The fixed shell of a 1U rack splice box, for dry rooms, carries a sliding drawer and hangs from two side brackets. Measured from the centre plane, front plane and underside, the drawer's pan is 432.8 mm wide, runs 2 up and has side edges 8.5 up; its rear wall is 402 wide and 39 high. Barbs under the pan, 198 to 204 out, 0.9 deep and 186 back when shut, must stop it after 178 mm of travel. Its panel closes on the front plane, with a top flange 42.6 up. Two lock hooks turn on axes 209 out and 23 up; each is 4 wide and reaches 5 mm, down when open and outward when locked, and needs a hold ending 4 mm back. Brackets take M4 screws 23 back and 28.5 up, and 80 back and 16 up, on sides 436 apart. The open drawer presses 87 N on the mouth and lifts 42 N 60 mm back. A 0.8 mm floor closes the bottom. Yearly need: 4,000.

One 1.0 mm DC01 sheet makes roof, sides and two inward ledges, punched on a turret, folded on a brake and powder-coated; 4,000 a year does not call for dies. The ledges are 13 mm wide, which leaves the barbs 1 mm of room, but 20 mm wide over the first 8 mm. There the barbs catch: 186 − 8 = 178 mm.

The sides stand 434 apart inside, 0.6 mm clear of the pan each way. A lanced guide in each side reaches 2.5 mm inward, 0.6 above the drawer's edge, and takes the lift at the rear.

The roof's front lip slopes down 8 degrees to lead the panel's flange over it. Beside it, a tab folds inward from each side and ends 203 mm out, so the rear wall passes with 2 mm to spare. Its 8.2 mm hole lies 1.5 below the lock's axis and 0.5 inward: the hook passes when it points down and catches 1.7 mm when it points outward.

The model, in CadQuery:

```python
"""Housing."""

from math import cos, radians, sin, tan
import cadquery as cq

T, BEND_R = 1.0, 1.0  # sheet of housing, drawer and panel, and its inside radius
CORNER_R, RELIEF_W = 2, 1.5
CLINCH = {3: (4.2, 6.3, 1.5), 4: (5.4, 7.9, 2)}  # thread: hole in the sheet, body, height
RACK_H = 43.6
LEG_SCREWS = ((23, 28.5), (80, 16))  # y, z
BOX_W, BOX_D, BOX_TOP = 436, 243, 41.8
NOTCH_X, NOTCH_D, LIP_ANGLE, LIP_D = 203, 8, 8, 7
TAB_Y, TAB_Z, TAB_ROOT = 3, (14.5, 33.5), 5.5
TAB_HOLE, TAB_HOLE_X, TAB_HOLE_Z = 8.2, 208.5, 21.5
NOTCH_Z = TAB_Z[1] + NOTCH_D - TAB_ROOT
LEDGE_W = 13
FLOOR_T = 0.8
STOP_W, STOP_D = 20, 8  # the ledges are wider at the mouth, and stop the drawer there
GUIDE_Y, GUIDE_Z, GUIDE_W, GUIDE_L = 54, 9.6, 16, 3  # lanced guides that hold the drawer's sides down

side, top = BOX_W / 2, BOX_TOP - T / 2
outer_r = BEND_R + T

# Bent sheet, open below between the ledges
inside = (
    cq.Workplane("XY", origin=(0, 0, FLOOR_T + T))
    .box(BOX_W - 2 * T, BOX_D, BOX_TOP - FLOOR_T - 2 * T, centered=(True, False, False))
    .edges("|Y")
    .fillet(BEND_R)
)
mouth = cq.Workplane("XY", origin=(0, 0, FLOOR_T)).box(
    BOX_W - 2 * STOP_W, BOX_D, T, centered=(True, False, False)
)
opening = cq.Workplane("XY", origin=(0, STOP_D, FLOOR_T)).box(
    BOX_W - 2 * LEDGE_W, BOX_D, T, centered=(True, False, False)
)
housing = (
    cq.Workplane("XY", origin=(0, 0, FLOOR_T))
    .box(BOX_W, BOX_D, BOX_TOP - FLOOR_T, centered=(True, False, False))
    .edges("|Y")
    .fillet(outer_r)
    .cut(inside)
    .cut(mouth)
    .cut(opening)
)

# The front is cut back beside the lip, which leads the panel's flange in
relief = TAB_Z[0] - RELIEF_W
front = (
    cq.Workplane("YZ")
    .polyline([(0, relief), (TAB_ROOT, relief), (TAB_ROOT, TAB_Z[1]), (NOTCH_D, NOTCH_Z), (NOTCH_D, RACK_H), (0, RACK_H)])
    .close()
    .extrude(BOX_W, both=True)
)
housing = housing.cut(front)

angle = radians(LIP_ANGLE)
bend_y = LIP_D + (BEND_R + T / 2) * tan(angle / 2)
bend_z = BOX_TOP - outer_r
tip_y, tip_z = LIP_D * (1 - cos(angle)), top - LIP_D * sin(angle)


def on_bend(r, a):
    """The point of the lip's bend at radius r, turned by a from the top."""
    return (bend_y - r * sin(a), bend_z + r * cos(a))


lip = (
    cq.Workplane("YZ")
    .moveTo(NOTCH_D, BOX_TOP)
    .lineTo(*on_bend(outer_r, 0))
    .threePointArc(on_bend(outer_r, angle / 2), on_bend(outer_r, angle))
    .lineTo(tip_y - T / 2 * sin(angle), tip_z + T / 2 * cos(angle))
    .lineTo(tip_y + T / 2 * sin(angle), tip_z - T / 2 * cos(angle))
    .lineTo(*on_bend(BEND_R, angle))
    .threePointArc(on_bend(BEND_R, angle / 2), on_bend(BEND_R, 0))
    .lineTo(NOTCH_D, BOX_TOP - T)
    .close()
    .extrude(NOTCH_X, both=True)
)
housing = housing.union(lip)

# Lock tab
tab_hole = (
    cq.Workplane("XZ", origin=(TAB_HOLE_X, TAB_Y, TAB_HOLE_Z))
    .circle(TAB_HOLE / 2)
    .extrude(-2 * T)
)
tab = (
    cq.Workplane("XY", origin=(0, 0, TAB_Z[0]))
    .moveTo(NOTCH_X, TAB_Y)
    .lineTo(side - outer_r, TAB_Y)
    .tangentArcPoint((outer_r, outer_r))
    .lineTo(side, TAB_ROOT)
    .lineTo(side - T, TAB_ROOT)
    .lineTo(side - T, TAB_Y + outer_r)
    .tangentArcPoint((-BEND_R, -BEND_R))
    .lineTo(NOTCH_X, TAB_Y + T)
    .close()
    .extrude(TAB_Z[1] - TAB_Z[0])
    .edges("|Y and <X")
    .fillet(CORNER_R)
    .cut(tab_hole)
)
housing = housing.union(tab).union(tab.mirror("YZ"))

leg_holes = (
    cq.Workplane("YZ")
    .pushPoints(LEG_SCREWS)
    .circle(CLINCH[4][0] / 2)
    .extrude(BOX_W, both=True)
)
housing = housing.cut(leg_holes)

# The guide leaves a window, and stands inward from its lower edge
windows = cq.Workplane("XY", origin=(0, GUIDE_Y, GUIDE_Z + GUIDE_L / 2)).box(BOX_W + 2 * T, GUIDE_W, GUIDE_L)
guide = cq.Workplane("XY", origin=(side - (GUIDE_L + T / 2) / 2, GUIDE_Y, GUIDE_Z)).box(
    GUIDE_L + T / 2, GUIDE_W, T
)
housing = housing.cut(windows).union(guide).union(guide.mirror("YZ"))

result = housing
```
